Turning at up to 2,222 rpm, this pulley drives a 3GT toothed belt of 3 mm pitch, 25 mm wide, by 54 mm a turn. From the belt's middle, two 12 x 24 x 6 mm bearings begin 14.5 mm above and below, each with a separate belt flange 1.5 mm thick on its inner side. A coupling hub, 10.3 mm long with a 10 mm bore and a 3 mm key, starts 23.3 mm above the belt's middle. The pulley enters its housing through a 24 mm bore. It carries 3.8 N·m at peak, and a belt pull of 1,440 N if the belt is overtightened. The yearly number is 1,000.

54 mm a turn at 3 mm pitch means 18 teeth, 16.43 across. So small a pulley has little room for a bore, so pulley and shaft are one piece. It is a length of 6061-T6 pulley bar, turned down at both ends and anodised.

The teeth stay on 26 mm, 1 mm more than the belt. The bearing seats are 12.01, tight in the rings. Above them the shaft steps down to 9.99 for the hub, and the shoulder sets the hub's height.

With 1,440 N spread over the belt, bending peaks at 8,100 N·mm. At the 14.03 mm tooth roots that is 8,100/271 = 30 MPa. The torque is hardest on the thin end, where 8.2 mm remains under the keyway: 3,800/108 = 35 MPa. Both are low for 6061-T6, so a steel shaft isn't needed.

The part in CadQuery (millimetres):

```python
"""Drive pulley, upright along z: the belt's middle is at z = 36, above the actuator's mounting face at z = 0."""

import math
import cadquery as cq

LEAD_IN = 0.4
TEETH = 18
BELT_Z = 36
GROOVE_H, GROOVE_R, GROOVE_FLANK, GROOVE_TIP = 1.2, 0.95, 12, 0.3  # the 3GT groove, 0.06 deeper than the belt's tooth
PULLEY_D, PULLEY_W = 16.43, 26
FLANGE_T = 1
FLANGE_HUB = 0.5
SPAN = PULLEY_W + 2 * (FLANGE_T + FLANGE_HUB)  # between the two bearings
HOUSING_H = 56
MOUNT_H = 45
MOTOR_SEAT_H = 10
COVER_Z = HOUSING_H + MOUNT_H
MOTOR_Z = COVER_Z + MOTOR_SEAT_H
DRIVE_BEARING = (12, 24, 6)  # 6901
DRIVE_SEAT, DRIVE_END, DRIVE_END_L = 12.01, 9.99, 10  # tight in the bearings, a sliding fit in the coupling
MOTOR_SHAFT_L = 30
HUB_L = 10.3
HUB_BORE = 10
JAW_GAP = 11.4
DRIVE_KEY = (3, 8, 1.8)
KEY_TIGHT = 0.02  # P9
LOWER_BEARING_Z = BELT_Z - SPAN / 2 - DRIVE_BEARING[2]
MOTOR_SHAFT_END = MOTOR_Z - MOTOR_SHAFT_L
HUB_Z = MOTOR_SHAFT_END - JAW_GAP - HUB_L
SHAFT_TOP = HUB_Z + DRIVE_END_L
DRIVE_KEY_Z = HUB_Z + DRIVE_END_L / 2


def tooth_groove():
    """A 3GT groove, sunk toward -x from a land at x = 0."""
    flank = math.radians(GROOVE_FLANK)
    apex = GROOVE_R - GROOVE_H - GROOVE_R / math.sin(flank)
    mouth = (GROOVE_H - apex) * math.tan(flank)
    corners = [cq.Vector(apex, 0, 0), cq.Vector(GROOVE_H, -mouth, 0), cq.Vector(GROOVE_H, mouth, 0)]
    face = cq.Face.makeFromWires(cq.Wire.makePolygon(corners, close=True))
    return face.fillet2D(GROOVE_R, [min(face.Vertices(), key=lambda v: v.X)])


def toothed_section():
    """The pulley bar: 18 grooves for the 3GT belt, with rounded tips."""
    disc = cq.Face.makeFromWires(cq.Wire.makeCircle(PULLEY_D / 2, cq.Vector(0, 0, 0), cq.Vector(0, 0, 1)))
    groove = tooth_groove()
    grooves = [
        groove.moved(cq.Location((0, 0, 0), (0, 0, 1), i * 360 / TEETH) * cq.Location((PULLEY_D / 2, 0, 0)))
        for i in range(TEETH)
    ]
    section = disc.cut(*grooves).clean().Faces()[0]
    radii = [(round(math.hypot(v.X, v.Y), 2), v) for v in section.Vertices()]
    outermost = max(r for r, _ in radii)
    return section.fillet2D(GROOVE_TIP, [v for r, v in radii if r == outermost])


def drive_shaft_points():
    """Half section of the drive pulley's shaft: two bearing seats, and a thinner end whose shoulder stops the coupling's hub."""
    seat, end = DRIVE_SEAT / 2, DRIVE_END / 2
    return [
        (0, LOWER_BEARING_Z), (seat - LEAD_IN, LOWER_BEARING_Z), (seat, LOWER_BEARING_Z + LEAD_IN), (seat, HUB_Z - LEAD_IN), (seat - LEAD_IN, HUB_Z),
        (end, HUB_Z), (end, SHAFT_TOP - LEAD_IN), (end - LEAD_IN, SHAFT_TOP), (0, SHAFT_TOP),
    ]


def keyway(key, shaft, z, tight=KEY_TIGHT):
    """A closed keyway on the +x side of a shaft."""
    width, length, depth = key
    return (
        cq.Workplane("YZ")
        .workplane(offset=shaft / 2 - depth)
        .center(0, z)
        .slot2D(length, width - tight, 90)
        .extrude(width)
    )


toothed_bar = cq.Solid.extrudeLinear(toothed_section(), cq.Vector(0, 0, PULLEY_W))

result = (
    cq.Workplane("XZ")
    .polyline(drive_shaft_points())
    .close()
    .revolve(360, (0, 0, 0), (0, 1, 0))
    .union(cq.Workplane(obj=toothed_bar).translate((0, 0, BELT_Z - PULLEY_W / 2)))
    .cut(keyway(DRIVE_KEY, HUB_BORE, DRIVE_KEY_Z))
)
```
